- Job: stiffen the corner where an upper rail meets a leg in the welded pedestal of a palletizing robot.
- Neighbours: leg and rail are both 120 mm square steel tube with 5 mm walls, meeting at 90°. The part stands in the inner corner under the rail, on the common centre plane of the tubes.
- Room: 450 mm down the leg to the next rail; 760 mm along the shorter rail, shared with a second such part at its far end.
- Load: the swing drive's peak torque of 9,750 N m twists the pedestal. Four legs, 659 mm from the axis, take 3.7 kN sideways each. Over half the free height of 450 mm that is 0.83 kN m at the corner.
- Setting: indoors, in dusty air.
- Number: 4,800 a year.

The part has to carry 0.83 kN m round a right-angled corner and be welded to two tubes. A flat plate does this, laser cut from 10 mm S235, which welds readily to the steel tubes.

It runs 130 mm along the rail and 140 mm down the leg. Over 140 mm the corner's moment becomes a force of about 6 kN on each edge, or 8.4 kN across the diagonal. The plate is 95 mm deep there, so the direct stress is 8,400 / (95 × 10) = 8.8 MPa. The force runs from tip to tip along the free edge, 47.5 mm from the middle of that depth, so bending adds 8,400 × 47.5 / (10 × 95² / 6) = 26.5 MPa. The sum is 35 MPa, and S235 yields at 235 MPa. Strength is no issue; the plate is there for stiffness.

Both tips end in 15 mm blunt noses instead of points, because a sharp tip would burn away in the weld. The cut edges are tumbled so that paint holds on them.

The inner corner is cut off at 45°, 15 mm along each edge, because the weld between rail and leg runs through it. With a square corner, a 5 mm bead would hold the plate about 2.5 mm off both tubes. A square corner would make the plate 106 mm deep and lower its stress only to 32 MPa.

One weakness remains: the plate meets each tube in the middle of its 5 mm wall, which gives more than the tube's corners would.

The model, in CadQuery:

```python
"""Gusset, lying flat: the corner between the tubes is at the origin, the rail's edge runs along +X and the leg's edge down along -Y."""

import cadquery as cq

GUSSET_T = 10
GUSSET = ((15, 0), (130, 0), (130, -15), (15, -140), (0, -140), (0, -15))  # the inner corner is cut off to clear the weld between rail and leg

result = cq.Workplane("XY").polyline(GUSSET).close().extrude(GUSSET_T)
```
